Background: a round steel lid, 190 mm across and 3 mm thick, closes the shoulder end of a robot's hollow cast arm. The joint under the lid must be sealed.

- The arm offers a milled ring as seat, 140 mm inside and 192 mm outside.
- Six M5 screws on a 168 mm circle clamp the lid, the first at 30° from the arm's length.
- A rotary seal runs on the lid's outer face. That face must lie 3.5 to 4.5 mm above the seat, so the clamped joint may be 0.5 to 1.5 mm thick.
- Coolant mist and oil reach the joint from outside; IP54 is required.
- The lid comes off for cable work and goes back on.
- Yearly need: 300.

Because the rotary seal depends on the lid's height, the joint has to be thin as well as tight. A 1 mm sheet of NBR, squeezed to 0.8, puts the lid's outer face about 3.8 mm above the seat, inside the allowed band. NBR also resists the oil.

The ring is laser cut, 190 mm outside and 140 inside, so it covers the seat to within 1 mm of its rim and leaves the opening free. That gives a band 25 mm wide. The six 5.5 mm holes sit on the 168 mm circle, with about 8 mm of rubber outside them and 11 mm inside. The seal is therefore unbroken on both sides of each screw, and the screws keep the ring centred when the lid is refitted.

CAD program (build123d, mm):

```python
"""Hub gasket."""

import functools
import math
from build123d import *

DRAFT = 1.5
CLEAR = {3: 3.4, 4: 4.5, 5: 5.5, 6: 6.6, 8: 9, 10: 11}
GASKET = 1
HUB_OPENING = 140
HUB_LID = (190, (168, 6, 5))


def polar(radius, degrees, about=(0, 0)):
    return about[0] + radius * math.cos(math.radians(degrees)), about[1] + radius * math.sin(math.radians(degrees))


def ring(circle, count, start=0.0, about=(0, 0)):
    return [polar(circle / 2, start + 360 * k / count, about) for k in range(count)]


def tangents(circles):
    """For each circle, the points where a taut line round them all arrives and leaves, and the one midway between."""
    ways = [math.degrees(math.atan2(b[1] - a[1], b[0] - a[0]) - math.acos((a[2] - b[2]) / math.dist(a[:2], b[:2]))) for a, b in zip(circles, circles[1:] + circles[:1])]
    sweeps = [(w - v) % 360 if c[2] >= 0 else -((v - w) % 360) for c, v, w in zip(circles, ways[-1:] + ways[:-1], ways)]
    return [[polar(c[2], w - s * k, c) for k in (1, 0.5, 0)] for c, w, s in zip(circles, ways, sweeps)]


def outline(circles, plane=Plane.XY):
    """The face inside a taut line round circles (u, v, radius)."""
    arcs = tangents(circles)
    edges = [Edge.make_three_point_arc(*arc) for arc, c in zip(arcs, circles) if c[2]]
    edges += [Edge.make_line(a[2], b[0]) for a, b in zip(arcs, arcs[1:] + arcs[:1]) if math.dist(a[2], b[0]) > 1e-5]
    return plane * Face(Wire(edges))


def prism(circles, plane, height, draft=DRAFT, edge=0):
    """The outline raised from its plane with draft, its far edge rounded."""
    way = plane.z_dir * math.copysign(1, height)
    with BuildPart() as raised:
        extrude(outline(circles, plane), amount=abs(height), dir=way) if not draft else add(taper(circles, plane, height, draft))
        if edge:
            fillet(max(raised.faces(), key=lambda f: f.center().dot(way)).edges(), edge)
    return raised.part


def taper(circles, plane, height, draft):
    face = outline(circles, plane)
    face = face if face.normal_at().dot(plane.z_dir) * height > 0 else -face
    return Solid.extrude_taper(face, face.normal_at() * abs(height), draft)


def rod(d, low, high, plane=Plane.XY, at=(0, 0)):
    return Solid.make_cylinder(d / 2, abs(high - low), Plane(plane.from_local_coords((*at, min(low, high))), plane.x_dir, plane.z_dir))


def blank(plan, thickness, holes=(), openings=()):
    """holes: (diameter, places); openings: outlines."""
    with BuildPart() as plate:
        add(prism(plan, Plane.XY, thickness, 0) if len(plan) > 1 else rod(2 * plan[0][2], 0, thickness))
        add([*(rod(d, 0, thickness, at=p) for d, places in holes for p in places), *(prism(o, Plane.XY, thickness, 0) for o in openings)], mode=Mode.SUBTRACT)
    return plate.part


def ring_gasket(d, screws, opening, start):
    return blank([(0, 0, d / 2)], GASKET, [(opening, [(0, 0)]), (CLEAR[screws[2]], ring(*screws[:2], start))])


@functools.cache
def make_hub_gasket():
    return ring_gasket(*HUB_LID, HUB_OPENING, 30)


result = make_hub_gasket()
```
